- Holds an oil pump and a six-way oil junction behind a moving gantry.
- It stands on the rear flange of a cable tray, which is 40 mm high. Datum: the flange's lower edge, below the pump's middle. The tray ends 75 mm to the right of it.
- The pump hangs on the rear side. Its ears, 3 mm thick, reach 75 to each side and take M5 screws at 68 left and right, 100 up.
- The junction, 16 mm thick, lies on the front side. Its M5 x 25 screws are at 90 and 180 left, 137 up.
- The pump weighs 1.7 kg and holds 1 litre of oil.
- 120 needed each year.

Pump and junction use opposite faces of one upright plate, so both can be reached and the oil line between them stays short. The load is small: 2.6 kg with its middle about 50 mm from the plate makes 1.3 N m. Thickness follows from the threads instead. In 6 mm an M5 has about seven turns, and no nuts are needed behind either unit.

The plate is 270 wide and 156 high. On the right it ends flush with the tray, 7 mm past the pump's last screw. On the left it reaches 15 mm past the junction's. Its lowest 40 mm lie against the tray's flange, where it is welded.

The junction's screws stick out 3 mm at the back. The nearest is 90 mm left of the pump's middle, clear of the ears, which end at 75. The blank is laser cut from S235 with 5 mm corners, and the four holes are tapped.

The part in CadQuery (millimetres):

```python
"""Pump plate. Stands on the tray's rear flange: the oil pump hangs behind it, the junction on its front. x to the right, y up, z to the front. Origin: middle of the lower edge, in the rear face, 60 left of the pump's middle."""

import cadquery as cq

SIDES = (-1, 1)
X_TRAY_LOW = 889
OIL_PITCH = 15
OIL_BODY = (24, 16)
OIL_WAYS = {"Oil junction": 6, "Upright oil distributor": 3, "Head oil distributor": 5}
PUMP = (120, 100, 150)
PUMP_X = 755
PUMP_HEAD = 50
PUMP_EARS = 136
PUMP_PLATE, PUMP_PLATE_X, JUNCTION_AT = (270, 156, 6), 695, (620, 1020)


def oil_screws(piece, at=(0, 0), way=1):
    """A distributor's two screws; way is the sense in which its outlets look."""
    return [(at[0] + s * OIL_WAYS[piece] * OIL_PITCH / 2, at[1] - way * OIL_BODY[0] / 4) for s in SIDES]


PUMP_SCREWS = [(PUMP_X + s * PUMP_EARS / 2, X_TRAY_LOW + PUMP[2] - PUMP_HEAD) for s in SIDES]

# A thread that goes through is a hole of its major diameter.
plate = (
    cq.Workplane("XY")
    .box(*PUMP_PLATE, centered=(True, False, False))
    .edges("|Z")
    .fillet(5)
    .faces(">Z")
    .workplane(origin=(0, 0, 0))
    .pushPoints([(x - PUMP_PLATE_X, z - X_TRAY_LOW) for x, z in PUMP_SCREWS + oil_screws("Oil junction", JUNCTION_AT, -1)])
    .hole(5)
)

result = plate
```
